Design the piece that carries a robot's controller board over its metal deck. From a common centre, the board is 61 mm square with M3 clearance holes at (±26.5, ±26.5), and rests on 3 mm spacers; the deck is 1.5 mm sheet with a 42 mm square window and four 3.4 mm holes, 27 mm from the centre on the two axes, reached from below. The board has to come off from above with the deck left alone, its solder side must not touch metal, and it sees only plug forces in dry air; ten a year.

Two screw patterns have to meet in one piece: a cross in the deck and a square in the board. A flat frame holds both, and acetal keeps metal away from the solder side. At ten a year it is laser-cut from 4 mm sheet.

The frame is 66 mm square, 2.5 mm beyond the board all round, with a 42 mm window that matches the deck's. That leaves a band 12 mm wide with the deck's screws on its centreline, and 4 mm of plastic on each side of their 4 mm holes.

All eight holes take heat-set brass M3 inserts as long as the sheet is thick, so the board can be unscrewed often without wearing threads in plastic. Deck screws enter from below and board screws from above, so either joint opens without the other.

CAD program (build123d, mm):

```python
"""Controller mount."""

from math import cos, radians, sin
from build123d import *

INSERT_D = 4
MOUNT = 66
MOUNT_T = 4
MOUNT_WINDOW = 42
MOUNT_SCREW = 27
CONTROLLER_SCREW = 26.5


def polar(r, angle):
    return r * cos(radians(angle)), r * sin(radians(angle))


def both_ways(x, y):
    return [(sx * x, sy * y) for sx in (-1, 1) for sy in (-1, 1)]


MOUNT_SCREWS = [polar(MOUNT_SCREW, a) for a in (0, 90, 180, 270)]

with BuildPart() as mount:
    with BuildSketch():
        RectangleRounded(MOUNT, MOUNT, 5)
        RectangleRounded(MOUNT_WINDOW, MOUNT_WINDOW, 5, mode=Mode.SUBTRACT)
    extrude(amount=MOUNT_T)
    with Locations(*MOUNT_SCREWS, *both_ways(CONTROLLER_SCREW, CONTROLLER_SCREW)):
        Hole(INSERT_D / 2)  # for M3 inserts

result = mount.part
```
